- Side frame of a drilling rig's engine hood. It carries a service door and a fixed panel on its outer face.
- Datum: the hood's front lower corner, y rearward, z up.
- The hood's profile runs through (0, 0), (1700, 0), (1700, 1020), (800, 1020) and (0, 520). Roof, back and front sheets meet the frame along it.
- Door: about 25 kg, hinge axis at y = 1368, hinges at z = 170 and 830. Each hinge has two M6 screws at y = 1394, 44 mm apart.
- Four nuts, 11 mm across, stand 4 mm out of the door's back at y = 1342, 22 mm above and below each hinge.
- The door's latch is at (105, 440). Its tongue reaches 55 mm forward and grips behind the frame.
- Panel: M6 screws at y = 1425 and 1670, z = 50, 500 and 950.
- Fitters need the widest access to the engine.
- Rain, vibration. 80 a year.

One flat plate gives the hood its side profile, so roof, front and back can be set against it and welded without a jig for the outline. It is laser cut from 6 mm S235. That thickness takes M6 threads directly, so panel and hinges need no nuts behind them.

The door's opening runs from y = 65 to 1318 and follows the roof's slope, for access. The front leg stays 65 mm wide, which leaves the latch's tongue 15 mm to grip. Between the openings stands a post 147 mm wide for the hinges.

Four 22 mm holes clear the nuts on the door's back, so the door closes flat. A second opening, 165 × 790 mm, lies behind the fixed panel and leaves a border for its six screws. All holes go straight through, so the same plate turned over serves the other side. Its edges are broken, because people lean in through it.

CAD program (FreeCAD, mm):

```python
"""Hood frame. x runs rearward and y up; the hood's front lower corner lies at (-520, 790)."""

import math
import FreeCAD as App
import Part
from FreeCAD import Vector

SIDES = (1, -1)


def grid(dx, dy, centre=(0, 0)):
    return sorted({(centre[0] + i * dx / 2, centre[1] + j * dy / 2) for i in SIDES for j in SIDES})


EDGE_BREAK = 0.3  # on the cut edges that a hand meets
DECK_Z = 790
DECK_REAR = 1180
HOOD_FRONT = -520
HOOD_BROW = 280
HOOD_KNEE = 1310
HOOD_TOP = 1810
FRAME_T = 6
SLOPE = math.degrees(math.atan2(HOOD_TOP - HOOD_KNEE, HOOD_BROW - HOOD_FRONT))
DOOR_HINGE_Y = 848
DOOR_LOW = 815
HINGE_ZS = (960, 1620)
LATCH_AT = (-415, 1230)
PANEL_SCREWS = [(y, z) for y in (905, 1150) for z in (840, 1290, 1740)]
HINGE_SCREWS = grid(0, 44, (26, 0))


def outline(*corners):
    """A polygon; a third number rounds that corner."""
    points = [Vector(x, y, 0) for x, y, r in corners]
    arcs = []
    for k, (x, y, r) in enumerate(corners):
        p = points[k]
        a = (points[k - 1] - p).normalize()
        b = (points[(k + 1) % len(points)] - p).normalize()
        half = a.getAngle(b) / 2
        middle = p + (a + b).normalize() * (r / math.sin(half) - r)
        arcs.append((p + a * (r / math.tan(half)), middle, p + b * (r / math.tan(half))))
    edges = []
    for k, arc in enumerate(arcs):
        edges.append(Part.LineSegment(arcs[k - 1][2], arc[0]).toShape())
        edges.append(Part.Arc(*arc).toShape())
    return Part.Face(Part.Wire(edges)).extrude(Vector(0, 0, FRAME_T))


def panel(x0, x1, y0, y1, r):
    return outline((x0, y0, r), (x1, y0, r), (x1, y1, r), (x0, y1, r))


def moved(points, centre):
    return [(x + centre[0], y + centre[1]) for x, y in points]


def holes(d, points):
    return [Part.makeCylinder(d / 2, FRAME_T, Vector(x, y, 0)) for x, y in points]


def break_edges(plate, edges):
    """Chamfers cut edges; round holes under 30 mm stay square."""
    return plate.makeChamfer(EDGE_BREAK, [e for e in edges if not (e.isClosed() and e.Curve.Radius < 15)])


def rims(plate):
    return [e for e in plate.Edges if abs(e.CenterOfMass.z - FRAME_T / 2) > FRAME_T / 4]


def hood_side(inset, front, low, rear):
    """The hood's side, set in from its roof and slope."""
    drop = inset / math.cos(math.radians(SLOPE))
    brow = HOOD_BROW + (drop - inset) / math.tan(math.radians(SLOPE))
    return [(front, low, 8), (rear, low, 8), (rear, HOOD_TOP - inset, 8), (brow, HOOD_TOP - inset, 8), (front, HOOD_KNEE + (front - HOOD_FRONT) * math.tan(math.radians(SLOPE)) - drop, 8)]


DOOR_NUTS = [(DOOR_HINGE_Y - y, z + dz) for z in HINGE_ZS for y, dz in HINGE_SCREWS]

frame = outline(*hood_side(0, HOOD_FRONT, DECK_Z, DECK_REAR))
frame = frame.cut(outline(*hood_side(75, LATCH_AT[0] - 40, DOOR_LOW + 30, DOOR_HINGE_Y - 50)))
frame = frame.cut(panel(945, 1110, 900, 1690, 30))
frame = frame.cut(holes(22, DOOR_NUTS))
frame = frame.cut(holes(6, PANEL_SCREWS + [p for z in HINGE_ZS for p in moved(HINGE_SCREWS, (DOOR_HINGE_Y, z))]))

result = break_edges(frame, rims(frame))
Part.show(result)
```
